A welding robot stands on three switchable magnets, and this piece ties them to its foot. Heights count from the steel surface, radii from the robot's axis. The magnets are 96 mm long, 66 wide and 48 high with bevelled corners, centred at 143 mm and 120° apart, and lie lengthwise. Each has two M8 threads in either flank, 46 mm apart and 26 mm up. Only the magnets may touch the steel. The foot stands on top on an insulating plate 149 mm across, with four M8 bolts on a 132 mm circle, one of them in line with a magnet, and two 8 mm pins opposite each other on the same circle, at 45° to the bolts. The bolts pass through this piece in insulating sleeves 10.8 mm across. Their insulated nuts are 23.6 mm wide, reach 14 mm below their seats and must be shielded from spatter. An emergency stop tips the base with 300 N m. 300 a year.

Three forks, each round one magnet, let the screws go in from the sides while the foot keeps the top. The piece is milled from a plasma-cut blank of 6061-T6, 45 mm thick.

The cheeks are 10 mm thick. In a stop one magnet pulls with 300 / 0.214 = 1,400 N. At the fork's root, 49 mm from the magnet's centre, that gives about 10 MPa.

The flank holes lie 25 mm above the underside, so the carrier hangs 1 mm clear of the steel. They are 9 mm wide for M8. The magnets can thus settle on a flat plate before the screws are tightened.

The nuts sit in 24 mm pockets, 25 mm deep from below, with 20 mm of metal over them. The pockets reach out to 78 mm, so the flats between the forks lie at 80. The 11 mm radii in the fork roots fit in front of the magnets' bevelled corners.

CAD program (CadQuery, mm):

```python
"""Magnet carrier; z = 0 is its underside, 1 mm above the steel. Three forks, each round one magnet. The screws are tightened while all three magnets grip a flat plate."""

import math
import cadquery as cq

RIM_BREAK = 0.5
CARRIER_H = 45
CARRIER_LIFT = 1
CARRIER_REACH = 187
CARRIER_W = 86
FORK_W, FORK_ROOT, FORK_R, MAGNET_AT, MAGNET_SCREWS, MAGNET_SCREW_Z = 66, 94, 11, 143, (-23, 23), 26
CARRIER_FLAT = 80
SLEEVE_HOLE = 11
NUT_POCKET = 24
NUT_SEAT = 25
FOOT_CIRCLE = 132
SLOT_FIT = 0.1
CLEAR = {2: 2.4, 2.5: 2.9, 3: 3.4, 4: 4.5, 5: 5.5, 6: 6.6, 8: 9}
DRILL_POINT = 140


def polar(r, angle, z=0):
    return (r * math.cos(math.radians(angle)), r * math.sin(math.radians(angle)), z)


def circle(d, count, z, first=None):
    """Points of a screw circle; without a first angle they straddle the x axis."""
    return [polar(d / 2, (180 / count if first is None else first) + 360 * k / count, z) for k in range(count)]


def turned(x, y, angle, z=0):
    """The point (x, y, z), turned about the z axis."""
    return polar(math.hypot(x, y), math.degrees(math.atan2(y, x)) + angle, z)


def reamed(d, depth):
    """The room of a blind reamed hole, down from the origin."""
    drill = d - 0.2
    drilled = depth + 0.7
    tip = drill / 2 / math.tan(math.radians(DRILL_POINT / 2))
    outline = [(0, 0), (d / 2, 0), (d / 2, -depth), (drill / 2, -depth), (drill / 2, -drilled), (0, -drilled - tip)]
    return cq.Workplane("XZ").polyline(outline).close().revolve(360, (0, 0), (0, 1))


FOOT_BOLTS, FOOT_PINS = circle(FOOT_CIRCLE, 4, 0, 0), circle(FOOT_CIRCLE, 2, 0, 45)
CHEEK_T = (CARRIER_W - FORK_W) / 2
# each seat: its point and the way in
CHEEK_SEATS = [([round(v, 4) for v in turned(MAGNET_AT + x, side * CARRIER_W / 2, 120 * k, MAGNET_SCREW_Z - CARRIER_LIFT)],
                polar(1, 120 * k - 90 * side))
               for k in range(3) for side in (-1, 1) for x in MAGNET_SCREWS]

root, jaw = 2 * CARRIER_FLAT - CARRIER_W * math.sin(math.radians(60)), (FORK_W + SLOT_FIT) / 2
side = [(root, CARRIER_W / 2), (CARRIER_REACH, CARRIER_W / 2), (CARRIER_REACH, jaw), (FORK_ROOT, jaw)]
fork = [(x, -y) for x, y in side] + side[::-1]
outline = [turned(x, y, 120 * k) for k in range(3) for x, y in fork]

plan = (
    cq.Sketch()
    .polygon(outline + outline[:1])
    .vertices().filter(lambda v: v.Center().Length < CARRIER_REACH).fillet(FORK_R)
    .reset()
    .vertices().filter(lambda v: v.Center().Length > CARRIER_REACH).fillet(1.5)
    .reset()
)

carrier = cq.Workplane("XY").placeSketch(plan).extrude(CARRIER_H)
carrier = carrier.faces("<Z or >Z").edges().chamfer(RIM_BREAK)

carrier = carrier.cut(cq.Workplane("XY").pushPoints(FOOT_BOLTS).circle(SLEEVE_HOLE / 2).extrude(CARRIER_H))
carrier = carrier.cut(cq.Workplane("XY").pushPoints(FOOT_BOLTS).circle(NUT_POCKET / 2).extrude(NUT_SEAT))
for x, y, _ in FOOT_PINS:
    carrier = carrier.cut(reamed(8, 10).translate((x, y, CARRIER_H)))
for at, way in CHEEK_SEATS:
    carrier = carrier.cut(
        cq.Workplane(obj=cq.Solid.makeCylinder(CLEAR[8] / 2, CHEEK_T, cq.Vector(*at), cq.Vector(*way)))
    )

result = carrier
```
